At each end of a slider's carriage, 4 mm steel balls leave the loaded track and must turn back into a return bore. Design the piece that turns them.

Datum: the carriage's end face, midway between track and bore. The track's ball centres are at x +4.3 mm, those of the 4.4 mm bore at x -4.3. An inner half-round guide, 3.7 mm in radius and 5.4 mm wide, sits in the middle of the turn and is held by your piece. The carriage has M2 threads at x -1.7, y ±5.7. The fixed track's face is at x +4.7, and its groove is about 2 mm deep from the balls' centres; the wall round it is at x +5.0.

Room: x down to -8.7, y ±8.5, 11 mm off the face. Balls pass at 270 mm/s, greased. 8,000 a year.

Acetal slides well on steel and moulds accurately, and 8,000 a year suit a mould. The ball way is half a ring of 4.4 mm bore on a 4.3 mm radius, so it lines up with track and return bore and leaves the balls 0.4 mm of play. The wall round it is 1.5 mm, except where it is open toward the fixed track and beside the inner guide's seat, which leaves 0.9 mm. The cap stands 8 mm high.

The balls won't leave the fixed track by themselves. A scoop reaches into its groove, 1.5 mm past the balls' centres, and lifts them into the turn. It narrows from 3.2 mm at its root to 1 mm at its tip, to follow the groove without touching.

The foot is 3 mm thick and 16 mm wide. It ends 0.25 mm short of the fixed track's face. Its screw holes are only 2.2 mm, because the two M2 screws also locate the cap. The inner guide lies in a seat with 0.1 mm of play and is trapped against the carriage.

The model, in FreeCAD:

```python
"""Turnaround cap. Stands on the carriage's end at z = 0, with the middle of the turn at the origin and the base rail toward +x."""

import FreeCAD as App
import Part
from FreeCAD import Vector

CLEAR = {2: 2.2, 3: 3.4, 4: 4.5}  # ISO 273 medium; fine for M2, whose screws locate the turnaround caps
ROW_X = 28
TURN_R = 4.3
RETURN_D = 4.4
TURN_X = ROW_X - TURN_R
CAP_IN, CAP_OUT, CAP_WIDTH, CAP_FOOT, CAP_TUBE_R = 15.5, 28.2, 16, 3, 3.7
CAP_SCREW_X = 22
CAP_SCREW_SPAN = 11.4
SCOOP_TIP, SCOOP_ROOT, SCOOP_LAND, SCOOP_TOP = 29.5, 3.2, 1, 6.4
RETURN_GUIDE_R, RETURN_GUIDE_WIDTH, RETURN_GUIDE_PLAY = 3.7, 5.4, 0.1
OUTER_DRAFT = 1


def half_turn(corners):
    """Half a turn about y, above z = 0, of a symmetric profile: corners (x, half width) from the axis out, then a round end."""
    lower = [Vector(x, -y, 0) for x, y in corners]
    upper = [Vector(x, y, 0) for x, y in reversed(corners)]
    x, r = corners[-1]
    end = Part.Arc(lower[-1], Vector(x + r, 0, 0), upper[0]).toShape()
    wire = Part.Wire(Part.makePolygon(upper + lower).Edges + [end])
    return Part.Face(wire).revolve(Vector(0, 0, 0), Vector(0, -1, 0), 180)


def turnaround_room():
    """The half ring that the balls turn in, open toward the carriage, and the seat of the return guide."""
    seat_r = RETURN_GUIDE_R + RETURN_GUIDE_PLAY
    seat_y = RETURN_GUIDE_WIDTH / 2 + RETURN_GUIDE_PLAY
    return half_turn([(0, seat_y), (seat_r, seat_y), (seat_r, RETURN_D / 2), (TURN_R, RETURN_D / 2)])


inner, outer, tip = CAP_IN - TURN_X, CAP_OUT - TURN_X, SCOOP_TIP - TURN_X

tube = half_turn([(0, CAP_TUBE_R), (TURN_R, CAP_TUBE_R)])
foot = Part.makeBox(outer - inner, CAP_WIDTH, CAP_FOOT, Vector(inner, -CAP_WIDTH / 2, 0))
foot = foot.makeFillet(1, [e for e in foot.Edges if e.BoundBox.ZLength > CAP_FOOT / 2])
cap = tube.fuse(foot).removeSplitter()

# The outer side leans inward by the draft
outside = Part.makeBox(5, CAP_WIDTH + 4, 15, Vector(outer - 0.05, -CAP_WIDTH / 2 - 2, -5))
outside.rotate(Vector(outer - 0.05, 0, 0), Vector(0, 1, 0), -OUTER_DRAFT)
cap = cap.cut(outside)

# The scoop reaches into the base rail's track and lifts the balls out
corners = [(outer - 1, -SCOOP_ROOT / 2), (outer, -SCOOP_ROOT / 2), (tip, -SCOOP_LAND / 2), (tip, SCOOP_LAND / 2), (outer, SCOOP_ROOT / 2), (outer - 1, SCOOP_ROOT / 2)]
points = [Vector(x, y, SCOOP_TOP / 2) for x, y in corners]
scoop = Part.Face(Part.makePolygon(points + points[:1])).extrude(Vector(0, 0, SCOOP_TOP / 2))
cap = cap.fuse(scoop).removeSplitter()

cap = cap.cut(turnaround_room())
for s in (-1, 1):
    cap = cap.cut(Part.makeCylinder(CLEAR[2] / 2, CAP_FOOT, Vector(CAP_SCREW_X - TURN_X, s * CAP_SCREW_SPAN / 2, 0)))

result = cap.removeSplitter()
Part.show(result)
```
